Under the battery of a portable power station we want something soft. The battery weighs 6.5 kg and measures 202 x 88 x 152 mm high. It stands in a folded metal channel, 89 mm wide inside, with 2 mm radii where the floor meets the sides. An identical channel is clamped over it, 159 mm above the first one's floor, with a 3 mm soft strip already glued inside.

The pad must take up the battery's tolerance, keep it from rattling when the station is carried, and stay in place when the battery is lifted out. Outdoor cooling air passes through the case, so it can be damp, and up to about 50 °C. One in each station, 200 stations a year.

159 mm less 152 mm of battery and 3 mm of strip leaves 4 mm. I make the pad 5 mm thick, so closing the clamp squeezes the two soft layers by 1 mm in all. That holds the battery and still leaves travel for its tolerance.

The outline is 202 x 84 mm. The channel's floor is flat for only 85 mm between its bend radii, and a wider pad would ride up on them. Full length spreads the load: 64 N on 17,000 mm² is under 4 kPa, so the foam is not crushed by the weight alone.

The foam is closed-cell EPDM: it soaks up hardly any water from the damp air, and it stays springy at 50 °C, so the squeeze lasts. It is cut from flat foam sheet by laser, which needs no tool. The corners have a 5 mm radius. The pad is glued to the channel, so it stays when the battery comes out.

CAD program (build123d, mm):

```python
"""Battery pad."""

import math
from build123d import *

X, Y, Z = Vector(1, 0, 0), Vector(0, 1, 0), Vector(0, 0, 1)
BATTERY_SIZE = (202, 88, 152)
BATTERY_PAD = 5
PLANES = {"x": (Plane.YZ, X), "y": (Plane.XZ, Y), "z": (Plane.XY, Z)}


def outline(points):
    """A flat face through corners (u, v) or (u, v, radius)."""
    corners, ends, edges = [Vector(p[:2]) for p in points], [], []
    for k, (p, corner) in enumerate(zip(points, corners)):
        back, on = (corners[k - 1] - corner).normalized(), (corners[(k + 1) % len(points)] - corner).normalized()
        r, half = p[2] if len(p) > 2 else 0, math.radians(back.get_angle(on)) / 2
        ends.append((corner + back * r / math.tan(half), corner + (back + on).normalized() * (r / math.sin(half) - r), corner + on * r / math.tan(half)))
    for k, (a, mid, b) in enumerate(ends):
        if (a - ends[k - 1][2]).length > 1e-6:
            edges.append(Edge.make_line(ends[k - 1][2], a))
        if (a - b).length > 1e-6:
            edges.append(Edge.make_three_point_arc(a, mid, b))
    return Face(Wire(edges))


def rectangle(us, vs, r=0):
    return [(us[0], vs[0], r), (us[1], vs[0], r), (us[1], vs[1], r), (us[0], vs[1], r)]


def about(centre, size):
    return centre - size / 2, centre + size / 2


def prism(axis, points, span, mode=Mode.ADD, at=Location()):
    """An outline extruded along an axis; its corners are (y, z), (x, z) or (x, y)."""
    plane, way = PLANES[axis]
    face = (at * Pos(way * min(span)) * plane.location) * outline(points)
    return extrude(face, abs(span[1] - span[0]), dir=(at * Pos(way)).position - at.position, mode=mode)


def block(xs, ys, zs, mode=Mode.ADD, r=0, at=Location()):
    return prism("z", rectangle(xs, ys, r), zs, mode, at)


with BuildPart() as pad:
    block(about(0, BATTERY_SIZE[0]), about(0, BATTERY_SIZE[1] - 4), (0, BATTERY_PAD), r=5)

result = pad.part
```
